Squeezing the slotted end of a hollow shaft onto the 12 mm motor shaft inside it, this part must give a grip of at least 1 N m, be worked from the side with one hand tool, and stay on the shaft when slack. Measured back from the shaft's tip, the springy end has a 13.95 mm land from 0.5 to 4 mm, a 13.6 mm neck to 7.5 mm and then a 15 mm shoulder. A fixed plate with a 29 mm hole surrounds it at 4 mm, and the motor's face is 1.8 mm in front of the tip. It turns at 3,000 rpm in damp air; 20,000 a year.

One M2.5 x 10 screw across a 1 mm slit closes the ring. At 0.5 N m it pulls about 1,000 N. With a third allowed for bending the ring, the grip is about 2.3 N m at a friction of 0.15.

The ring is turned from 7075-T73 aluminium, strong enough for 5 mm of M2.5 thread, then notched, slit and tapped. It is 27 mm across and 7.5 mm long, from tip to shoulder. The screw's axis lies 2.25 mm from the front face, over the middle of the land, so the force goes straight into it. A flat seat takes its head, which passes the plate's hole with 0.6 mm to spare.

The bore is 14 mm over the land, then narrows to a 13.8 mm lip over the neck. The lip cannot pass the land, so a slack ring stays on. For fitting, a wedge in the slit spreads it.

CAD program (FreeCAD, mm):

```python
"""Clamp ring."""

import FreeCAD as App
import Part
from FreeCAD import Vector

EDGE = 0.3
CLAMP_SCREW = 2.5
CLEARANCE = 0.2
NOSE_Z = -9.5
NOSE_D = 14
NOSE_LEAD = 0.5
NOSE_LAND = 3.5
NECK_Z = NOSE_Z + NOSE_LEAD + NOSE_LAND
CLAMP_D, CLAMP_W, CLAMP_SLIT = 27, 7.5, 1
CLAMP_LIP_D, CLAMP_FLOAT = 13.8, 0.2  # a lip behind the land keeps the slack ring on the shaft
CLAMP_SCREW_X, CLAMP_SEAT_Y, CLAMP_SEAT_W = 9.75, 4.5, 5
CLAMP_SCREW_Z = NOSE_LEAD + NOSE_LAND / 2  # from the ring's face: over the middle of the land


def section(*points):
    """Half section through the axis, from (diameter, z) corners."""
    corners = [Vector(d / 2, 0, z) for d, z in points]
    return Part.Face(Part.makePolygon(corners + corners[:1]))


def clamp_bore():
    lip_z = NECK_Z - NOSE_Z + CLAMP_FLOAT
    return [(NOSE_D + 2 * EDGE, 0), (NOSE_D, EDGE), (NOSE_D, lip_z - 0.1), (CLAMP_LIP_D, lip_z),
            (CLAMP_LIP_D, CLAMP_W - EDGE), (CLAMP_LIP_D + 2 * EDGE, CLAMP_W)]


bore = section((0, 0), *clamp_bore(), (0, CLAMP_W)).revolve(Vector(0, 0, 0), Vector(0, 0, 1), 360)
slit = Part.makeBox(CLAMP_D, CLAMP_SLIT, CLAMP_W, Vector(0, -CLAMP_SLIT / 2, 0))

# screw across the slit, and the seat of its head
screw_origin = Vector(CLAMP_SCREW_X, 0, CLAMP_SCREW_Z)
thread = Part.makeCylinder(CLAMP_SCREW / 2, CLAMP_D / 2, screw_origin, Vector(0, -1, 0))
clearance = Part.makeCylinder((CLAMP_SCREW + CLEARANCE) / 2, CLAMP_D, screw_origin, Vector(0, 1, 0))

seat_r = CLAMP_SEAT_W / 2
seat_bottom = Vector(CLAMP_SCREW_X, CLAMP_SEAT_Y, CLAMP_SCREW_Z - seat_r)
seat_top = Vector(CLAMP_SCREW_X, CLAMP_SEAT_Y, CLAMP_SCREW_Z + seat_r)
seat_end = Part.Arc(
    seat_bottom, Vector(CLAMP_SCREW_X - seat_r, CLAMP_SEAT_Y, CLAMP_SCREW_Z), seat_top
).toShape()
seat_sides = Part.makePolygon([
    seat_top,
    Vector(CLAMP_D, CLAMP_SEAT_Y, CLAMP_SCREW_Z + seat_r),
    Vector(CLAMP_D, CLAMP_SEAT_Y, CLAMP_SCREW_Z - seat_r),
    seat_bottom,
])
seat = Part.Face(Part.Wire([seat_end] + seat_sides.Edges)).extrude(Vector(0, CLAMP_D, 0))

ring = Part.makeCylinder(CLAMP_D / 2, CLAMP_W)
ring = ring.makeChamfer(EDGE, [e for e in ring.Edges if isinstance(e.Curve, Part.Circle)])
for tool in (bore, slit, thread, clearance, seat):
    ring = ring.cut(tool)

result = ring.removeSplitter()
Part.show(result)
```
